Front half of a planet carrier that turns a robot's upper arm. Datum: arm-side face of the joint bearing's inner ring (30 mm bore); positive toward the arm.

- Rear half: a steel cup in the ring, standing 0.9 mm proud, with three M4 threads at 11.5 mm radius. Screws from the arm's side draw everything together and must clamp the inner ring.
- Three planets, 14 mm over the tips, from 1.05 to 7.35, on 4 x 12 mm pins at 10.5 mm radius. The pins' rear ends sit in the cup from -1.5. The sun, 9.8 mm across, reaches 7.2.
- Fixed ring gear: 32.5 mm bore up to 7.1. Above it a stop lug, 17.9 to 19.5 mm radius, ends at 9.6. Travel of 230° must end there.
- Arm: printed plastic sleeve, face at 10, which can be recessed 5.4 mm. A 40 mm bore surrounds the space below the face.
- Torque: 24 N m. Greased; 10 a year.

Torque enters through three pins and leaves into plastic, so the two ends need different shapes. I use 42CrMo4, turned on the planets' end and then milled.

The body is 31.8 mm across, inside the ring gear. Three slots 15 mm wide take the planets, and the posts between them carry the M4 screws. A recess of 30.1 x 1 mm centres the piece on the cup, and the rim left outside it presses on the bearing's inner ring.

Toward the arm stand three spokes, 8 mm wide and 5 high. Each gives about 50 mm² of flank, so the sleeve sees some 15 MPa; screws alone would cut into it. The spokes lie over the pin holes.

A tab 10 mm wide reaches out to 19.5 mm radius and meets the lug on about 3.4 mm². At 24 N m that is 1.3 kN, near 380 MPa, which is why this is tempered steel.

The part in FreeCAD (millimetres):

```python
"""Carrier. Its posts clamp the bearing's inner ring on the cup, its tab meets the ring gear's lug, and its spokes turn the upper sleeve."""

import FreeCAD as App
import Part
from FreeCAD import Vector
from math import cos, radians, sin, sqrt, tan

CLEAR = {2.5: 2.9, 3: 3.4, 4: 4.5, 5: 5.5, 6: 6.6, 8: 9}
FINE_EDGE = 0.3
BLEND = 1.5
HORN_FACE = 4
JOINT_W = 5
JOINT_WASHER = 1
MODULE = 0.7
SUN_TEETH, PLANET_TEETH, PLANETS = 12, 18, 3
SUN_ROOM = 11
SUN_FLOOR = 17.5
PLANET_ROOM = 6.6
PLANET_SLOT = 15
PIN_SEAT = 3.98
CARRIER_D = 31.8
CARRIER_SCREW_R = 11.5
WEB_Y = 7.4
ANNULUS_D = 39
CUP_WEB = 3.5
CARRIER_RECESS = (30.1, 1)
CARRIER_DISC, SPOKE_W, SPOKE_H, CARRIER_SCREW, CARRIER_TAB, MILL_R = 2.5, 8, 5, 4, 10, 2.5
PLATE_T = 2.5
ORBIT = MODULE * (SUN_TEETH + PLANET_TEETH) / 2
PLANET_ANGLES = [360 * k / PLANETS for k in range(PLANETS)]
PLANET_SPOTS = [(ORBIT * cos(radians(a)), ORBIT * sin(radians(a))) for a in PLANET_ANGLES]
POST_SPOTS = [(-CARRIER_SCREW_R * cos(radians(a)), -CARRIER_SCREW_R * sin(radians(a))) for a in PLANET_ANGLES]
WEB_TOPS = (WEB_Y + PLATE_T, WEB_Y + CUP_WEB)  # where the planets' room begins, counted from 10 mm below the datum; this carrier uses the second
DISC_Y = WEB_TOPS[1] + PLANET_ROOM
SLEEVE_SEAT = DISC_Y + CARRIER_DISC
JOINT_Y = HORN_FACE + JOINT_WASHER
COVER_IN = JOINT_Y + JOINT_W
PZ = Vector(0, 0, 1)


def holes(spots, d, depth, mouth=0):
    """Holes that run upward from the spots; mouth is the diameter of a countersink or lead-in."""
    tools = []
    for spot in spots:
        tools.append(Part.makeCylinder(d / 2, depth, Vector(*spot)))
        if mouth:
            tools.append(Part.makeCone(mouth / 2, d / 2, (mouth - d) / 2, Vector(*spot)))
    return tools


def planet_slots(height):
    """Three slots, open outward; the carrier's posts stand between them."""
    r, end = PLANET_SLOT / 2, ORBIT + CARRIER_D / 2
    a, b = Vector(ORBIT, r, 0), Vector(ORBIT, -r, 0)
    c, d = Vector(end, -r, 0), Vector(end, r, 0)
    outline = Part.Wire([
        Part.Arc(a, Vector(ORBIT - r, 0, 0), b).toShape(),
        Part.LineSegment(b, c).toShape(),
        Part.LineSegment(c, d).toShape(),
        Part.LineSegment(d, a).toShape(),
    ])
    slot = Part.Face(outline).extrude(PZ * height)
    return [slot.rotated(Vector(0, 0, 0), PZ, angle) for angle in PLANET_ANGLES]


def spider(z):
    """Three spokes, which carry the torque into the upper sleeve."""
    points = []
    for a in PLANET_ANGLES:
        turn = App.Rotation(PZ, a)
        for x, y in [
            (CARRIER_D, -SPOKE_W / 2),
            (CARRIER_D, SPOKE_W / 2),
            (SPOKE_W / 2 / tan(radians(180 / PLANETS)), SPOKE_W / 2),
        ]:
            points.append(turn.multVec(Vector(x, y, z)))
    spokes = Part.Face(Part.makePolygon(points + points[:1])).extrude(PZ * SPOKE_H)
    corners = [e for e in spokes.Edges if Vector(e.CenterOfMass.x, e.CenterOfMass.y, 0).Length < SPOKE_W]
    return spokes.makeFillet(2 * MILL_R, corners)


def tab(z):
    """The tab outside the disc, blended into its rim."""
    rim, half, r = CARRIER_D / 2, CARRIER_TAB / 2, BLEND + 0.1
    center = Vector(-sqrt((rim + r) ** 2 - (half + r) ** 2), half + r, 0)
    root = center * (rim / (rim + r))
    foot = Vector(center.x, half, 0)
    middle = center + (root + foot - center * 2).normalize() * r
    tip = Vector(-sqrt((ANNULUS_D / 2) ** 2 - half**2), half, 0)
    root2, middle2, foot2, tip2 = [Vector(v.x, -v.y, 0) for v in (root, middle, foot, tip)]
    outline = Part.Wire([
        Part.Arc(root, middle, foot).toShape(),
        Part.LineSegment(foot, tip).toShape(),
        Part.Arc(tip, Vector(-ANNULUS_D / 2, 0, 0), tip2).toShape(),
        Part.LineSegment(tip2, foot2).toShape(),
        Part.Arc(foot2, middle2, root2).toShape(),
        Part.Arc(root2, Vector(-rim, 0, 0), root).toShape(),
    ])
    return Part.Face(outline).extrude(PZ * CARRIER_DISC).translated(PZ * z)


disc, seat = DISC_Y - COVER_IN, SLEEVE_SEAT - COVER_IN

# the round blank, cleared between the spokes
gaps = Part.makeCylinder(ANNULUS_D / 2, SPOKE_H, Vector(0, 0, seat)).cut(spider(seat))
carrier = Part.makeCylinder(CARRIER_D / 2, seat + SPOKE_H).cut(gaps)
carrier = carrier.fuse(tab(disc)).removeSplitter()

tools = planet_slots(disc)
tools += holes([(0, 0, 0)], SUN_ROOM, SUN_FLOOR - COVER_IN)
tools += holes([(0, 0, 0)], *CARRIER_RECESS)
tools += holes([(x, y, disc) for x, y in PLANET_SPOTS], PIN_SEAT, CARRIER_DISC + SPOKE_H, PIN_SEAT + 2 * FINE_EDGE)
tools += holes([(x, y, 0) for x, y in POST_SPOTS], CLEAR[CARRIER_SCREW], seat)
for tool in tools:
    carrier = carrier.cut(tool)

result = carrier.removeSplitter()
Part.show(result)
```
